Fitters set a robot's elbow joint to zero with a gauge that has two 3 mm pins. One pin enters a hole in the upper arm. The other needs a hole on the elbow housing, whose round, tapered cast barrel offers no good face for it. Please design a small piece that provides one.

It sits on a flat milled on the barrel, with two M3 threads 16 mm apart, tapped right through the 4 mm wall that is left there. From the midpoint between them, the gauge hole must lie 9 mm square to the line through the threads, and be at least 2 mm deep. The upper arm starts 19 mm from that midpoint, along the line through the threads, and sweeps past. Nothing may protrude from the outer face, since the gauge lies on it. There is no load but the gauge. The piece lives in coolant mist. We need 150 a year.

A flat square is enough: 30 × 30 mm, laser-cut from 6 mm 5052 sheet, with 2 mm corners. Its edge lies 15 mm from the midpoint, so it stays 4 mm clear of the sweeping arm.

Two 3.4 mm holes, 16 mm apart, are countersunk so that the gauge can lie flat on the face. M3 × 10 screws then reach 4 mm into the threads, and so end flush with the inside of the wall. They go in with threadlocker, which also keeps the mist from creeping through into the housing.

The gauge hole is drilled, not lasered, because it is blind: 3 mm across and 2 mm deep, plus the drill's point of about 1 mm. That leaves 3 mm of metal behind it. It stands 9 mm off the line of the screws, where the gauge needs it.

The part in build123d (millimetres):

```python
"""Zero plate."""

from collections import namedtuple
from functools import cache
from build123d import *

PITCH = {3: 0.5, 4: 0.7, 5: 0.8, 6: 1, 8: 1.25, 10: 1.5, 12: 1.75, 16: 1.5, 18: 1.5, 25.4: 25.4 / 32, 30.5: 0.5}
CLEAR = {3: 3.4, 4: 4.5, 5: 5.5, 6: 6.6, 10: 11, 12: 13.5}
DRILL_POINT = 0.3  # in diameters
MARK_D, MARK_DEPTH = 3, 2  # a pair of gauge holes on each axis lines up at its zero
ZERO_X, ZERO_Y, ZERO_SIZE, ZERO_T = -70.5, 61, 30, 6
J3_MARK_Z = 9
DOWN = (Align.CENTER, Align.CENTER, Align.MAX)
CUT = Mode.SUBTRACT
X, Y, Z = Vector(1, 0, 0), Vector(0, 1, 0), Vector(0, 0, 1)


def facing(normal, x=0.0, y=0.0, z=0.0):
    """A plane through x, y, z that looks along a main axis. Its own x is the piece's x, or its y on a plane across x."""
    return Plane(origin=(x, y, z), x_dir=Y if abs(normal.X) else X, z_dir=normal)


Holes = namedtuple("Holes", "face points d depth thread pointed", defaults=[0, False])


def drill(*groups):
    for holes in groups:
        drilled = holes.d - (PITCH[holes.d] if holes.thread else 0)
        with Locations(holes.face.offset(1)), Locations(*holes.points):
            Cylinder(holes.d / 2, (holes.thread or holes.depth) + 1, align=DOWN, mode=CUT)
            if 0 < holes.thread < holes.depth:
                Cylinder(drilled / 2, holes.depth + 1, align=DOWN, mode=CUT)
            if holes.pointed:
                with Locations((0, 0, -holes.depth - 1)):
                    Cone(0, drilled / 2, DRILL_POINT * drilled, align=DOWN, mode=CUT)


def countersink(face, points, m):
    with Locations(face), Locations(*points):
        Cone(CLEAR[m] / 2 - 0.1, 1.14 * m, 1.14 * m - CLEAR[m] / 2 + 0.1, align=DOWN, mode=CUT)


def mark(face, at=(0, 0)):
    return Holes(face, [at], MARK_D, MARK_DEPTH, pointed=True)


ZERO_FACE = facing(-X, ZERO_X, ZERO_Y)
ZERO_MARK = mark(facing(Z, z=ZERO_T), (0, -J3_MARK_Z))
ZERO_HOLES = Holes(ZERO_FACE, [(-8, 0), (8, 0)], 3, 5, 5)  # the housing's threads; the tap runs 1 mm past its 4 mm wall


@cache
def make_zero_plate():
    with BuildPart() as plate:
        with BuildSketch():
            RectangleRounded(ZERO_SIZE, ZERO_SIZE, 2)
        extrude(amount=ZERO_T)
        with Locations(*ZERO_HOLES.points):
            Hole(CLEAR[3] / 2)
        countersink(facing(Z, z=ZERO_T), ZERO_HOLES.points, 3)
        drill(ZERO_MARK)
    return plate.part


result = make_zero_plate()
```
